An M8 × 16 set screw with a flat end pushes a carriage against an aluminium tongue, and this small part goes between them. Distances run from the tongue's face, along the screw:

- 0.5 mm: mouth of a plain 6.8 mm hole in the carriage
- 5.5 mm: start of the M8 thread
- 25.5 mm: the carriage's end face, which the screw must not pass

Up to 340 N goes through, and the direction changes with every stroke. The tongue shifts sideways by tenths of a millimetre and tilts slightly, and the part must allow both without marking the aluminium. It is dropped in by hand before the screw. Dry or lightly greased. We use two per drive, 8,000 a year.

The two ends have different jobs. The front slides on aluminium, so it is flat and as large as the hole allows. The back has to rock on the screw, so it is crowned.

The pad is 6.6 mm across, which leaves 0.2 mm of play in the 6.8 mm hole. After a 0.4 mm bevel the flat face is 5.8 mm wide, and 340 N presses on the tongue with 13 MPa. The back falls away from a 2 mm flat in the middle. There the pressure is about 108 MPa, which is why the pad is steel.

It is 8.5 mm long. The screw then starts 3 mm inside its thread and ends 1 mm below the carriage's end face.

A short, round slug with bevels at both ends is what cold heading makes in one blow without chips. C10C flows well for that, and zinc plating keeps rust away.

CAD program (build123d, mm):

```python
"""Thrust pad."""

from build123d import *

THRUST_D, THRUST_L = 6.6, 8.5


def thrust_pad_profile():
    # The crowned back rocks on the screw; the flat face slides on the driver's tongue.
    r = THRUST_D / 2
    return [(0, 0), (r - 0.4, 0), (r, 0.4), (r, THRUST_L - 1), (r - 1, THRUST_L - 0.4), (1, THRUST_L), (0, THRUST_L)]


profile = thrust_pad_profile()

with BuildPart() as part:
    with BuildSketch(Plane.XZ):
        Polygon(*profile, align=None)
    revolve(axis=Axis.Z)

result = part.part
```
